Beside the door of a benchtop cabinet, a trim at each side fills the step between the door's front face and the side cover's 1.5 mm front flange, which lies 18 mm further back. Measured from the cabinet's centre and up from the bench, the door's edge stands at 299.5 mm, the cover's outside at 350 mm, and the cover turns into the roof at 730 mm with a 32 mm radius; the fascia below has its upper edge at 115 mm, curving up towards the outside with a 33 mm radius about a point at 318 and 148 mm. The flange has holes for three M4 × 10 screws from behind, 322 mm from the centre and 200, 423 and 646 mm up. Hands touch the trims and wipe them with 70% ethanol, and 600 are made a year.

The trim has to look closed from the front and be held from behind. It is milled from aluminium, 49 mm wide, 614 mm long and 18 mm thick, which brings its face level with the door's, and it is powder coated.

The thickness also holds the threads. Each M4 screw enters 8.5 mm, about twice its diameter, and the core hole ends 7.4 mm short of the front, so no screw shows.

Both outer corners have the same 32 mm radius. The upper one continues the cover's bend, and the lower one follows the fascia's curve with a 1 mm gap. As the screws are also spaced evenly about the middle, the trim can be turned end for end, and one part serves both sides.

It stands 1.5 mm clear of the door's edge. The front edges at the outside, top and bottom are rounded by 3 mm, where hands and cloths pass; the one along the door stays square.

The model, in CadQuery:

```python
"""Front trim."""

import cadquery as cq

PITCH = 0.7  # M4
SKIN = 1.52
HALF, HEIGHT, CORNER = 350, 730, 32
LEFT, BACK, BOTTOM = 301, 18, 116
TRIM_EDGE = 3
SCREW_D, SCREW_LENGTH = 4, 10

width, height = HALF - LEFT, HEIGHT - BOTTOM
screw_x = 644 / 2 - (LEFT + HALF) / 2

# The trim's origin is the middle of its underside.
trim = (
    cq.Workplane("XY")
    .box(width, BACK, height, centered=(True, True, False))
    .edges("|Y and >X")
    .fillet(CORNER)
    .faces("<Y")
    .edges("not <X")
    .fillet(TRIM_EDGE)
)

# Threads go 1.5 pitches past the screws' tips and their core holes as far again.
# The screws' heads bear on the skin, behind the trim.
screws = cq.Workplane("XZ", origin=(screw_x, BACK / 2, height / 2)).rarray(1, 223, 1, 3)
threads = screws.circle(SCREW_D / 2).extrude(SCREW_LENGTH + 1.5 * PITCH - SKIN)
cores = screws.circle((SCREW_D - PITCH) / 2).extrude(SCREW_LENGTH + 3 * PITCH - SKIN)

result = trim.cut(threads).cut(cores)
```
